This gear turns one cleaning disc of a window robot at up to 2.3 N m, while 2 l/s of damp air is drawn up through its middle. It runs in a 25 x 37 x 7 ball bearing, whose lower face is the datum and whose seat is a wall 40.6 mm across and 7 high, and it meshes at 30 mm centres with a 13-tooth steel pinion (module 0.8, 20°, profile shift +0.3) that is free from 3.1 to 13 mm up. The disc's carrier meets it 4 mm below the datum, with a 24.8 mm bore round the hub's end, one central 2.9 mm screw and three 5 mm dogs, tapered 8°, at 11.5 mm radius; a felt ring of 21.5 to 26.5 mm rubs on it at 10.6 mm, and a washer of 4.3 mm bore at 12 mm passes any upward push to a lid with a 4.2 mm hole. Yearly need: 100,000.

Centres of 30 mm and a 13-tooth pinion fix 62 teeth. A profile shift of −0.3 balances the pinion's. I mould gear and hub in one piece of acetal, which runs well on steel and hardly swells in damp air.

At 2.3 N m the teeth carry 2.3 / 0.0248 = 93 N. Over 8 mm of width, with a form factor of about 2.5, that is 36 MPa, which acetal bears for short peaks.

The rim is hollowed to 42.4 mm underneath and reaches down round the bearing's seat, which saves height.

The hub's bore is 21 mm. Three thin spokes and a screw boss leave about 265 mm², so the air runs at 7.5 m/s.

Moulded bores and hubs vary, so the bearing sits on twelve crush ribs, 0.09 mm oversize. Tapered notches let the screw wedge the dogs, so no torque reaches its head. A 3.8 mm pip centres the washer.

The part in CadQuery (millimetres):

```python
"""Output gear. The 62-tooth wheel, on a hollow hub through which the air is drawn.

Z points up; the datum, the bearing's lower face, lies at z = 17.
"""

import math
import cadquery as cq

WALL = 2
DRAFT, PIN_DRAFT = 0.8, 0.6
WALL_FILLET, RIB_FILLET = 1, 0.6  # inside corners of the mouldings
TRAY_Z = 17
MODULE, PRESSURE_ANGLE, BACKLASH, SHIFT, ROOT_FILLET = 0.8, 20, 0.1, 0.3, 0.25
GEAR_TEETH = 62
GEAR_Z, GEAR_W, GEAR_RIM_D, GEAR_WEB_TOP = 20.6, 8, 42.4, 27.6
BEARING_BORE = 25
BEARING_W = 7
PRESS, SEAT_LEAD, CRUSH_RIBS, CRUSH_D, CRUSH_GAP = 0.09, 0.5, 12, 2, 0.1  # the inner ring of the 6805 bearing is pressed onto moulded crush ribs
HUB_BORE, HUB_SHOULDER_D, HUB_BOSS_D, HUB_BOSS_TOP, HUB_PIP_D, HUB_PIP_TOP = 21, 28.6, 7, 29, 3.8, 34
SPOKE_T, DOG_W, DOG_H, DOG_TAPER, DOG_TIGHT = 1.6, 5, 3, 8, 0.06
WHEEL_TOP = 13
PILOT = 2.3


def level(z):
    return cq.Workplane("XY", origin=(0, 0, z))


def polar(r, angle):
    return cq.Vector(r * math.cos(math.radians(angle)), r * math.sin(math.radians(angle)), 0)


def peg(d, root, tip, draft=DRAFT):
    """Drafted boss or cored hole, d across at the tip and wider toward the root."""
    radii = (d / 2 + abs(tip - root) * math.tan(math.radians(draft)), d / 2)
    bottom, top = radii if tip > root else radii[::-1]
    return cq.Solid.makeCone(bottom, top, abs(tip - root), cq.Vector(0, 0, min(root, tip)))


def pilot(mouth, floor):
    """Deep hole for a thread-forming screw, which narrows from the mouth."""
    return peg(PILOT - 2 * abs(floor - mouth) * math.tan(math.radians(PIN_DRAFT)), mouth, floor, PIN_DRAFT)


def crush_ribs(r, root, tip):
    """Round ribs whose crests lie on the radius r, on a hub, with a lead-in at the tip."""
    rib = (
        cq.Workplane("XZ")
        .polyline([
            (0, tip), (CRUSH_D / 2 - SEAT_LEAD, tip), (CRUSH_D / 2, tip + 2 * SEAT_LEAD),
            (CRUSH_D / 2, root), (0, root),
        ])
        .close()
        .revolve(360, (0, 0, 0), (0, 1, 0))
        .val()
    )
    return (
        cq.Workplane("XY")
        .polarArray(r - CRUSH_D / 2, 180 / CRUSH_RIBS, 360, CRUSH_RIBS)
        .eachpoint(lambda loc: rib.moved(loc))
    )


def spur_plan(teeth, shift):
    """Involute spur teeth with rounded roots, the first on +X."""
    angle = math.radians(PRESSURE_ANGLE)
    pitch = MODULE * teeth / 2
    base, tip, root = pitch * math.cos(angle), pitch + MODULE * (1 + shift), pitch - MODULE * (1.25 - shift)
    involute = lambda a: math.tan(a) - a
    thick = MODULE * (math.pi / 2 + 2 * shift * math.tan(angle)) - BACKLASH
    half = lambda r: math.degrees(thick / 2 / pitch + involute(angle) - involute(math.acos(base / r)))

    # the root fillet's centre lies on the flank's offset, an involute of the same base circle
    centre_r = root + ROOT_FILLET
    centre_a = half(centre_r) + math.degrees(ROOT_FILLET / base)
    start = math.hypot(base, math.sqrt(centre_r**2 - base**2) - ROOT_FILLET)
    flank = [start + (tip - start) * f for f in (0, 0.12, 0.35, 0.65, 1)]

    def root_fillet(a, s):
        """Start, middle and end of the fillet, from the root circle to the flank."""
        centre = polar(centre_r, a + s * centre_a)
        p, q = polar(root, a + s * centre_a), polar(start, a + s * half(start))
        return [p, centre + ((p + q) * 0.5 - centre).normalized() * ROOT_FILLET, q]

    edges = []
    for k in range(teeth):
        a, step = 360 * k / teeth, 360 / teeth
        edges += [
            cq.Edge.makeThreePointArc(*root_fillet(a, -1)),
            cq.Edge.makeSpline([polar(r, a - half(r)) for r in flank]),
            cq.Edge.makeThreePointArc(polar(tip, a - half(tip)), polar(tip, a), polar(tip, a + half(tip))),
            cq.Edge.makeSpline([polar(r, a + half(r)) for r in reversed(flank)]),
            cq.Edge.makeThreePointArc(*reversed(root_fillet(a, 1))),
            cq.Edge.makeThreePointArc(
                polar(root, a + centre_a), polar(root, a + step / 2), polar(root, a + step - centre_a)
            ),
        ]
    return cq.Face.makeFromWires(cq.Wire.assembleEdges(edges))


def circles(body, z):
    """The round edges at height z."""
    return body.edges("%CIRCLE").filter(lambda e: abs(e.Center().z - z) < 0.01)


top, shoulder = GEAR_WEB_TOP, TRAY_Z + BEARING_W
teeth = cq.Solid.extrudeLinear(spur_plan(GEAR_TEETH, -SHIFT), cq.Vector(0, 0, GEAR_W))
gear = (
    cq.Workplane(obj=teeth.translate(cq.Vector(0, 0, GEAR_Z)))
    .cut(peg(GEAR_RIM_D, GEAR_Z, top - WALL))
    .cut(peg(GEAR_RIM_D, GEAR_Z + GEAR_W, top))
)

# pilot for the disc's carrier; seat, crush ribs and shoulder for the 6805 bearing
r = BEARING_BORE / 2 - CRUSH_GAP
hub = (
    cq.Workplane("XZ")
    .polyline([
        (0, WHEEL_TOP), (r - 0.4, WHEEL_TOP), (r - 0.13, WHEEL_TOP + 0.3), (r, shoulder),
        (HUB_SHOULDER_D / 2 - 0.05, shoulder), (HUB_SHOULDER_D / 2, top - WALL), (0, top - WALL),
    ])
    .close()
    .revolve(360, (0, 0, 0), (0, 1, 0))
)
gear = gear.union(hub)
gear = circles(gear, top - WALL).fillet(WALL_FILLET)
gear = circles(gear, top).fillet(RIB_FILLET)
gear = gear.union(crush_ribs((BEARING_BORE + PRESS) / 2, shoulder, TRAY_Z))
gear = gear.cut(peg(HUB_BORE, top, WHEEL_TOP))

# spokes and central boss
spoke_l = HUB_BORE / 2 + 0.8
spoke = (
    level(WHEEL_TOP)
    .center(spoke_l / 2, 0)
    .rect(spoke_l, SPOKE_T + 0.3)
    .extrude(top - WHEEL_TOP, taper=DRAFT)
)
for k in range(3):
    gear = gear.union(spoke.rotate((0, 0, 0), (0, 0, 1), 120 * k))
gear = gear.union(peg(HUB_BOSS_D - 0.4, WHEEL_TOP, HUB_BOSS_TOP))
# the upright corners where the spokes meet the boss and the bore
gear = gear.edges().filter(lambda e: e.BoundingBox().zlen > top - WHEEL_TOP - 1).fillet(RIB_FILLET)

gear = gear.union(peg(HUB_PIP_D, HUB_BOSS_TOP, HUB_PIP_TOP))
gear = gear.faces(">Z").edges().chamfer(0.5)
gear = gear.cut(pilot(WHEEL_TOP, HUB_BOSS_TOP - WALL))

# tapered notches for the carrier's dogs
notches = (
    level(WHEEL_TOP)
    .polarArray(BEARING_BORE / 2 - 1, 60, 360, 3)
    .rect(2 * WALL, DOG_W - DOG_TIGHT)
    .extrude(DOG_H, taper=DOG_TAPER)
)
gear = gear.cut(notches)

result = gear
```
